Five cables pass through a robot's turning shoulder flange and must be gripped there, so that the joint's 120° of swing never tugs at the parts beyond. The flange is an 80 mm disc with a window open to its rim: from 32.5 mm radius outward, 52° wide, with 2.5 mm corner radii and 7.5 mm of usable depth; a fabric collar is later pulled over the rim, so nothing may stand proud of it. In order round the window the cables measure 5, 4, 3.5, 4.5 and 4 mm, they arrive with their plugs already fitted, and the yearly need is 40 pieces.

Plugs on the cables rule out plain holes, so each cable gets a keyhole that is open toward the rim and is pushed in sideways. The mouth is three quarters of the cable's diameter: the jacket squeezes through and then stays put. Each bore is 0.2 mm smaller than its cable, which grips without cutting. Sintering can miss a size by 0.3 mm, though, and a bore that much too wide leaves its cable 0.1 mm loose. So each cable is pulled by hand once it is in, and one that slides gets a turn of 0.15 mm tape where the bore holds it, which makes it 0.3 mm thicker.

Five bores of four sizes in a curved block suit sintered PA12. It needs no tool, and it has no sharp metal edge to chafe a jacket. The bores lie on a 36 mm radius, 9° apart. That leaves 1.35 mm between the two closest, and 1 mm under the largest.

The block follows the window with 0.1 mm of play for glue, is 7.5 mm deep, and ends 0.2 mm inside the flange's rim so that the collar slides over it. The same scatter can use up either gap, so a block that sits tight or proud is filed before it is glued.

The part in build123d (millimetres):

```python
"""Shoulder comb, drawn about the shoulder's centre: the flange's axis is x, its back face lies at x = -42, and the window opens toward +z."""

import math
from build123d import *

SHOULDER_X = 165
X = Vector(1, 0, 0)
Z = Vector(0, 0, 1)
STANDING = (Align.CENTER, Align.CENTER, Align.MIN)


def polar(radius, angle):
    return radius * math.cos(math.radians(angle)), radius * math.sin(math.radians(angle))


def at(point, way=Z, across=None):
    """A place whose z points along way."""
    return Location(Plane(point, x_dir=across, z_dir=way))


def boss(points, way, d, height, mode=Mode.ADD):
    with Locations(*(at(p, way) for p in points)):
        Cylinder(d / 2, height, align=STANDING, mode=mode)


def sector(inner, outer, middle, half):
    """Part of a ring, as a sketch."""
    with BuildSketch() as sketch:
        with BuildLine():
            for radius in (inner, outer):
                CenterArc((0, 0), radius, middle - half, 2 * half)
            for angle in (middle - half, middle + half):
                Line(polar(inner, angle), polar(outer, angle))
        make_face()
    return sketch.sketch


SHOULDER_PLATE_FACE = 97.5
REDUCER_L = 26.5
SWING_FACE = SHOULDER_PLATE_FACE - SHOULDER_X
FLANGE_D, FLANGE_T, FLANGE_BACK, LIFT_SLOT = 80, 9, SWING_FACE + REDUCER_L - 1, 1.5
SHOULDER_LEAD_D, ARM_LEAD_D, FOREARM_LEAD_D, BUS_D, LEAD_PINCH = 5, 4, 3.5, 4.5, 0.2  # a comb's bores pinch the leads' jackets
LEAD_GAP_R, LEAD_GAP_ANGLE, LEAD_GAP_HALF = 32.5, 90, 26  # open to the rim, so that the leads come out with their plugs on
SHOULDER_LANES = {name: (polar(36, LEAD_GAP_ANGLE + 9 * (k - 2)), d) for k, (name, d) in enumerate(
    (("lift", SHOULDER_LEAD_D), ("twist", ARM_LEAD_D), ("forearm twist", FOREARM_LEAD_D), ("hand", BUS_D), ("elbow", ARM_LEAD_D)))}


def lead_gap(inset=0):
    with BuildSketch(Plane.YZ.offset(FLANGE_BACK)) as sketch:
        add(sector(LEAD_GAP_R, FLANGE_D, LEAD_GAP_ANGLE, LEAD_GAP_HALF))
        fillet(vertices(), 2.5)
        if inset:
            offset(amount=-inset)
    return sketch.sketch


def comb_slots(lanes):
    """Keyholes, open away from the axis, into which the leads are pushed sideways."""
    with BuildSketch() as sketch:
        for (x, y), d in lanes.values():
            with Locations(Pos(x, y) * Rot(0, 0, math.degrees(math.atan2(y, x)))):
                Circle((d - LEAD_PINCH) / 2)
                Rectangle(8, 0.75 * d, align=(Align.MIN, Align.CENTER))
    return sketch.sketch


length = FLANGE_T - LIFT_SLOT
with BuildPart() as comb:
    extrude(lead_gap(0.1), length, X)
    boss([(FLANGE_BACK, 0, 0)], X, FLANGE_D - 0.4, length, Mode.INTERSECT)
    extrude(Plane.YZ.offset(FLANGE_BACK) * comb_slots(SHOULDER_LANES), length, X, mode=Mode.SUBTRACT)

result = comb.part
```
